We need the driven pulley for a robot's base axis. It turns the hollow input shaft of a reducer at half the motor's speed, up to 3,000 rpm, in both directions.

The motor's pulley has 20 teeth and no flanges. The belt is HTD, 5 mm pitch, 9 mm wide, and its back stands 1.7 mm above the teeth.

The shaft is upright, 40 mm across, and has a collar 44 mm across. Measured down from the collar's lower face, the belt's upper edge runs at 2 mm. A parallel key 4 × 4 × 10 mm is centred at 5.75 mm and stands out to 21.5 mm from the axis. The belt has to go on from below with the pulley already in place; a loose guide ring and a circlip then follow.

The robot's peak of 280 N m, through 51:1 gearing at 75% efficiency, puts 7.3 N m on this pulley. Build 400 a year.

Half speed from 20 teeth means 40, which gives 62.5 mm over the teeth. The motor's pulley has no flanges, so this one guides the belt on both edges. Only the upper flange is part of it, 1.5 mm thick and 2 mm above the teeth. The lower side stays open for the belt and is closed by the loose ring. With 0.5 mm of play at each edge, the pulley is 11.5 mm long.

The key's flank takes 7.3 / 0.020 = 365 N on 6 × 1.5 mm, or 41 MPa. Aluminium 6061-T6 stands that easily and keeps the inertia down. The keyway goes to 21.8 mm from the axis, so the key drives by its sides, and 7 mm of metal is left under the grooves.

The blank is turned, the keyway broached, and the grooves milled with the belt's own profile: 2.16 mm deep, with tips rounded to 0.5 mm to spare the belt.

CAD program (CadQuery, mm):

```python
"""Pulley 40T, drawn upside down: the upper flange's face, which meets the shaft's collar, is at z = 0, and z runs down the shaft."""

import math
import cadquery as cq

# HTD5 belt
BELT_PITCH, BELT_WIDTH, CORD = 5, 9, 0.57
ROOT, CORNER, DEEP, FLANGE = 1.56, 0.5, 2.16, 1.5
BELT_PLAY, FLANK_ANGLE = 0.5, 7

# Pulley
TEETH, BORE, KEY, BEARS, RIM = 40, 40, 4, 21.5, 2
CHAMFER = 0.3

tip_radius = TEETH * BELT_PITCH / math.tau - CORD
pulley_width = FLANGE + BELT_WIDTH + 2 * BELT_PLAY


def pulley_groove(length):
    """A round root and its two flanks, open towards +x."""
    sin, cos = math.sin(math.radians(FLANK_ANGLE)), math.cos(math.radians(FLANK_ANGLE))
    mouth = ROOT * (1 + sin)
    return (
        cq.Workplane()
        .moveTo(-ROOT * sin, -ROOT * cos)
        .lineTo(ROOT - mouth * sin, -mouth * cos)
        .threePointArc((ROOT + mouth, 0), (ROOT - mouth * sin, mouth * cos))
        .lineTo(-ROOT * sin, ROOT * cos)
        .threePointArc((-ROOT, 0), (-ROOT * sin, -ROOT * cos))
        .close()
        .extrude(length)
    )


def pulley_teeth():
    tip, high = tip_radius, pulley_width
    groove = pulley_groove(high).val()
    teeth = (
        cq.Workplane(origin=(0, 0, FLANGE))
        .circle(tip)
        .extrude(high - FLANGE)
        .polarArray(tip - DEEP + ROOT, 0, 360, TEETH)
        .eachpoint(lambda place: groove.moved(place), True, "cut")
        .edges("|Z")
        .filter(lambda e: math.hypot(e.Center().x, e.Center().y) > tip - 0.01)
        .fillet(CORNER)
    )
    bevel = (
        cq.Workplane("XZ")
        .polyline([(tip - CHAMFER - 0.5, high + 0.5), (tip - CHAMFER + 1, high - 1), (tip - CHAMFER + 1, high + 0.5)])
        .close()
        .revolve(360, (0, 0), (0, 1))
    )
    return teeth.cut(bevel)


teeth = pulley_teeth()
flange = (
    cq.Workplane()
    .circle(tip_radius + RIM)
    .extrude(FLANGE)
    .edges("<Z")
    .chamfer(CHAMFER)
)
pulley = (
    flange.union(teeth)
    .faces("<Z")
    .workplane(origin=(0, 0, 0))
    .hole(BORE)
    .edges("%CIRCLE")
    .filter(lambda e: abs(e.radius() - BORE / 2) < 1e-4)
    .chamfer(CHAMFER)
)

# DIN 6885 keyway
keyway = (
    cq.Workplane()
    .center((BEARS + 0.3) / 2, 0)
    .rect(BEARS + 0.3, KEY)
    .extrude(pulley_width)
)

result = pulley.cut(keyway)
```
